Design the cover for a red electronics box that flies under a drone. The box's top edge is a flat rim, 96 x 190 mm outside with 5 mm corners and 3 mm thick; below it the box is 6 mm narrower all round. A side wall stands 52 mm from the box's middle line. The cover has to stay on through rotor vibration and hard landings, yet come off by hand without tools. The electronics give off about 5 W, which must escape; a printed grille of 78 x 34 mm will be bonded over the opening, near one end. Two 3 mm status lamps show at the other end. It is used outdoors in dry, dusty places. One per aircraft, 100 a year.

Snap catches on a thin shell suit a tough plastic, and 100 a year do not pay for a mould with undercuts. I print the lid in PA12 and dye it red.

A 1.5 mm skirt drops 23 mm round the rim with 0.3 mm of play. It is 99.6 mm wide, so it passes the side wall. A ledge inside lies on the rim and sets the height.

At its four corners the skirt has a radius of 6.5 mm outside and 5 mm inside, about the same centre, so it is 1.5 mm thick all round. With 8.5 mm outside it would thin to 0.67 mm there, which is too thin for a printed lid that is flexed by hand and shaken by landings.

On each long side a barb, 30 mm long, reaches 0.8 mm under the rim. Below, it has a shallow ramp, so the lid goes on with a push. Above, the ramp is 45 degrees: it holds against vibration, but lets go under a firm pull.

The crown rises 10 mm, with a 6 mm chamfer all round, which has to stay under the 6.5 mm corner radius. A 66 x 22 mm opening lets the warm air out under the grille, which overlaps it by 6 mm. Two 3.2 mm holes take the lamps.

The model, in FreeCAD:

```python
"""Box lid. Its ledge, which lies on the box's rim, is z = 0."""

import math

import FreeCAD as App
import Part
from FreeCAD import Vector

BOX = (84, 178, 140)
BOX_CORNER = 5
RIM_W, RIM_T, RIB_R, RIB_H, RIB_PITCH, RIBS = 6, 3, 6, 0.35, 6, 12
LID_PLAY, LID_WALL, LID_SKIRT, LID_CROWN, LID_BEVEL, LID_LEDGE = 0.3, 1.5, 23, 10, 6, 2.5  # the bevel stays under the outside corner radius
BARB, BARB_L, BARB_H = 1.1, 30, 5.5
VENT = (66, 22)
VENT_Y = 68
LED_PLACES = ((-3, -84), (6, -84))
SIDES = (1, -1)


def rounded_rectangle(length, width, radius, z=0):
    """Wire of a rectangle with round corners, centred on the z axis."""
    x, y = length / 2 - radius, width / 2 - radius
    corners = ((x, y, 0), (-x, y, 90), (-x, -y, 180), (x, -y, 270))
    arcs = [Part.makeCircle(radius, Vector(cx, cy, z), Vector(0, 0, 1), a, a + 90) for cx, cy, a in corners]
    edges = []
    for arc, following in zip(arcs, arcs[1:] + arcs[:1]):
        edges += [arc, Part.makeLine(arc.Vertexes[-1].Point, following.Vertexes[0].Point)]
    return Part.Wire(edges)


def ribs(length):
    """Shallow round ribs on both ends of the lid."""
    half = math.degrees(math.acos((RIB_R - RIB_H) / RIB_R))
    solids = []
    for s in SIDES:
        for i in range(RIBS):
            centre = Vector(RIB_PITCH * (i - (RIBS - 1) / 2), s * (length / 2 - (RIB_R - RIB_H)), 0)
            middle = 90 if s > 0 else 270
            arc = Part.makeCircle(RIB_R, centre, Vector(0, 0, 1), middle - half, middle + half)
            chord = Part.makeLine(arc.Vertexes[-1].Point, arc.Vertexes[0].Point)
            solids.append(Part.Face(Part.Wire([arc, chord])).extrude(Vector(0, 0, -LID_SKIRT)))
    return solids


LID_INSIDE = [v + 2 * (RIM_W + LID_PLAY) for v in BOX[:2]]
LID = [v + 2 * LID_WALL for v in LID_INSIDE]

profile = rounded_rectangle(*LID, BOX_CORNER + LID_WALL, -LID_SKIRT)  # keeps the skirt's full wall at the corners
lid = Part.Face(profile).extrude(Vector(0, 0, LID_SKIRT + LID_CROWN))
lid = lid.makeChamfer(LID_BEVEL, [e for e in lid.Edges if e.CenterOfMass.z > LID_CROWN - 0.01])
lid = lid.multiFuse(ribs(LID[1])).removeSplitter()

lid = lid.cut(Part.Face(rounded_rectangle(*LID_INSIDE, BOX_CORNER)).extrude(Vector(0, 0, -LID_SKIRT)))
sections = []
for z, inset in ((0, LID_LEDGE), (LID_CROWN - LID_WALL, LID_BEVEL)):
    sections.append(rounded_rectangle(*[v - 2 * inset for v in LID_INSIDE], BOX_CORNER, z))
lid = lid.cut(Part.makeLoft(sections, True))

barbs = []
for s in SIDES:  # barbs that snap under the rim, and let go over a 45 degree ramp
    x, z = s * LID_INSIDE[0] / 2, LID_PLAY - RIM_T - 0.1
    points = ((x, z), (x - s * BARB, z - BARB), (x - s * BARB, z - BARB - 0.6), (x, z - BARB_H), (x, z))
    outline = Part.makePolygon([Vector(px, -BARB_L / 2, pz) for px, pz in points])
    barbs.append(Part.Face(outline).extrude(Vector(0, BARB_L, 0)))
lid = lid.multiFuse(barbs).removeSplitter()

vent = Part.Face(rounded_rectangle(*VENT, 3)).extrude(Vector(0, 0, LID_CROWN))
lid = lid.cut(vent.translated(Vector(0, VENT_Y, 0)))
for x, y in LED_PLACES:
    lid = lid.cut(Part.makeCylinder(1.6, LID_CROWN, Vector(x, y, 0)))

result = lid
Part.show(result)
```
